A driverless truck finds its way with a laser scanner on top of a slim sheet-steel tower. We need the piece that closes the tower and carries the scanner.

- Tower: two upright 4 mm plates, 184 mm wide at the top, their outer faces 120 mm apart. The piece is joined to them for good.
- Scanner: 0.9 kg, base 106 × 106 mm with a 6 mm flange, centred on the tower. Four M5 × 12 screws at ±45 mm both ways, put in from above; nobody can reach a nut inside.
- A 6 mm cable comes up through the middle.
- It may stand out 10 mm at most beyond the tower plates.
- Indoor use, visible, 200 a year.

With no access from below, the scanner's screws need threads in the piece itself. An M5 × 12 screw passes the 6 mm flange and enters 6 mm, so 8 mm plate holds all of it and no screw end shows inside.

The plate is laser cut from S235, which welds readily to the tower, then tapped in a jig and powder coated with it. It measures 184 × 130 mm. The width matches the tower plates, and the depth leaves a 5 mm ledge front and back for a fillet weld. The corners have R5. The threads at ±45 mm lie well inside the tower plates, clear of that weld. A 40 mm hole in the middle passes the cable.

CAD program (build123d, mm):

```python
"""Tower top."""

from functools import cache
from build123d import *

def grid(xs, ys):
    return [(x, y) for x in xs for y in ys]


ROOF_T = 8
TOWER_DEPTH = 120
TOWER_HALVES = (175, 128, 92)


def discs(centres, d, mode=Mode.SUBTRACT):
    with Locations(*centres):
        Circle(d / 2, mode=mode)


LIDAR_SCREWS = grid((-45, 45), (-45, 45))


@cache
def make_tower_top():
    with BuildPart() as p:
        with BuildSketch():
            RectangleRounded(2 * TOWER_HALVES[2], TOWER_DEPTH + 10, 5)
            discs(LIDAR_SCREWS, 5)
            discs([(0, 0)], 40)
        extrude(amount=ROOF_T)
    return p.part


result = make_tower_top()
```
